One toothed wheel drives each rubber track of an outdoor robot.

- Track: 60 mm pitch, with its cords 15 mm outside the inner face. Its pockets are 23 mm across the track and 18.5 mm deep, and taper from 27.6 mm long at the inner face to 15 mm at the bottom. Guide lugs leave a 26 mm gap for the wheel.
- The track's pitch radius on the wheel should be close to 124 mm.
- Hub, from outside: steel flange 105 mm across and 8 mm thick, to lie flush; a 45 mm barrel passes through. Six M10 bolts on a 75 mm circle clamp the wheel against a ring behind it.
- Torque 100 N m, with peaks of 200.
- Mud, grit and water; it must not rust or chew the rubber.
- 240 a year.

Thirteen teeth at 60 mm pitch give 13 × 60 / 2π = 124 mm. Less the 15 mm to the cords, the root circle is 218 mm across.

I mill it from black cast nylon plate, which can't rust and is kind to rubber. It is 20 mm thick, so it has 1.5 mm a side in the pockets. The teeth are 17.5 mm high, and taper from 19 to 10 mm, which leaves room for mud.

Peak pull is 200 / 0.124 = 1,610 N. If one tooth took it all at its tip, its root would see 1,610 × 17.5 / 1,203 = 23 MPa, which wet nylon bears.

Bolts clamped on nylon go slack as it creeps, so the six holes are 16 mm and take steel sleeves. Each passes 200 / (6 × 0.0375) = 890 N into 12 mm of nylon, under 5 MPa. A recess 8 mm deep sinks the hub's flange.

The part in CadQuery (millimetres):

```python
"""Sprocket."""

from math import cos, dist, radians, sin, sqrt
import cadquery as cq

TEETH, ROOT_D, TIP_D, TOOTH_ROOT_W, TOOTH_TIP_W, TOOTH_FILLET, SPROCKET_T = 13, 218, 253, 19, 10, 4.5, 20
HUB_D = 105
HUB_T = 8
HUB_PCD = 75
HUB_BARREL = 45
SPROCKET_CHAMFER = 0.6
HUB_SLEEVE_D = 16


def step(point, angle, along, aside=0):
    """The point that lies so far along the direction, and so far to its left."""
    c, s = cos(radians(angle)), sin(radians(angle))
    return (point[0] + along * c - aside * s, point[1] + along * s + aside * c)


def circle_of(pcd, count, first=0, centre=(0, 0)):
    return [step(centre, first + k * 360 / count, pcd / 2) for k in range(count)]


def from_axis(edge):
    return dist((edge.Center().x, edge.Center().y), (0, 0))


HUB_BOLTS = circle_of(HUB_PCD, 6)

root = sqrt((ROOT_D / 2) ** 2 - (TOOTH_ROOT_W / 2) ** 2)
outline = cq.Workplane("XY").moveTo(root, -TOOTH_ROOT_W / 2)
for k in range(TEETH):
    angle = k * 360 / TEETH
    outline = (
        outline.lineTo(*step((0, 0), angle, TIP_D / 2, -TOOTH_TIP_W / 2))
        .lineTo(*step((0, 0), angle, TIP_D / 2, TOOTH_TIP_W / 2))
        .lineTo(*step((0, 0), angle, root, TOOTH_ROOT_W / 2))
        .threePointArc(
            step((0, 0), angle + 180 / TEETH, ROOT_D / 2),
            step((0, 0), angle + 360 / TEETH, root, -TOOTH_ROOT_W / 2),
        )
    )

result = (
    outline.close()
    .extrude(-SPROCKET_T)
    .edges("|Z").filter(lambda e: from_axis(e) < ROOT_D / 2 + 1).fillet(TOOTH_FILLET)
    .edges("|Z").filter(lambda e: from_axis(e) > TIP_D / 2 - 1).fillet(2)
    .faces(">Z").workplane(origin=(0, 0, 0))
    .cboreHole(HUB_BARREL + 0.2, HUB_D + 1, HUB_T)
    .edges("%CIRCLE").filter(lambda e: abs(e.radius() - HUB_BARREL / 2) < 1)
    .sort(lambda e: e.Center().z)[-1]
    .chamfer(SPROCKET_CHAMFER)
    .faces(">Z").workplane(origin=(0, 0, 0))
    .pushPoints(HUB_BOLTS)  # steel sleeves take the bolts' preload off the nylon, and pass the torque into it
    .hole(HUB_SLEEVE_D)
)
```
